Each side of a robot's head has a round ear that holds a loudspeaker and lets its sound out. It sits in a recess 60.4 mm across. From the recess's floor outward, the speaker's rim is 40 mm across and lies between 6 and 8 mm, and its back ends level with the floor, over a 30 mm hole for its leads. Two pilot holes for 2.9 x 9.5 mm screws stand 25 mm to either side of the centre. The ear may stand out no more than 18 mm from the floor, and curious fingers must not reach the cone. The robot works indoors, and 80 ears are wanted a year.

Speaker and screws share a small circle, so I build the ear as a thick ring with a perforated dish across it.

The ring is 60 mm outside and 40.2 mm inside. The speaker drops in from behind, rests against a step at 8 mm and is glued there, so ear and speaker go on as one. The ring's 10 mm width just takes the two screws. Their heads sit deep in 7 mm wells, on a land 3.5 mm thick, which leaves walls of about 1.5 mm beside the heads; further out the wells cut into the sloping rim.

The dish is 2 to 2.5 mm thick and stands 2 mm or more in front of the speaker's rim. Nineteen holes of 3.5 mm let the sound out; a finger can't enter them. The rim slopes in to a height of 14 mm and protects the slightly sunken dish.

At eighty a year I print it in nylon powder, which needs no tool for the holes or the step.

The model, in FreeCAD:

```python
"""Ear."""

import math
import FreeCAD as App
import Part
from FreeCAD import Vector

SHORT = (2.9, 9.5)
EAR_D = 60


def bore(spots, d, start, end):
    return [Part.makeCylinder(d / 2, end - start, Vector(x, y, start)) for x, y in spots]


def turned(profile):
    """A profile of (radius, z) revolved about the z axis."""
    points = [Vector(radius, 0, z) for radius, z in profile]
    face = Part.Face(Part.makePolygon(points + points[:1]))
    return face.revolve(Vector(0, 0, 0), Vector(0, 0, 1), 360)


def polar(r, angle):
    return r * math.cos(math.radians(angle)), r * math.sin(math.radians(angle))


def circle_of(r, count, first=0):
    return [polar(r, first + 360 * k / count) for k in range(count)]


def clearances(screws, sunk):
    """Clearance holes, and counterbores as deep as sunk over the heads."""
    holes = []
    for (d, length), point in screws:
        # The shank runs a little way into the counterbore
        holes.append(Part.makeCylinder(d / 2 + 0.2, length + 1, point - Vector(0, 0, length)))
        holes.append(Part.makeCylinder(d + 0.6, sunk, point))
    return holes


EAR_SCREWS = [(SHORT, Vector(0, y, 3.5)) for y in (-25, 25)]

r = EAR_D / 2
ear = turned([(20.1, 0), (r, 0), (r, 9), (r - 4, 14), (r - 9, 14), (r - 11, 12), (0, 13), (0, 10.5), (17, 10), (17, 8), (20.1, 8)])
for hole in bore([(0, 0), *circle_of(6.5, 6), *circle_of(13, 12)], 3.5, 8, 15):
    ear = ear.cut(hole)
for hole in clearances(EAR_SCREWS, 12):
    ear = ear.cut(hole)

result = ear.removeSplitter()
Part.show(result)
```
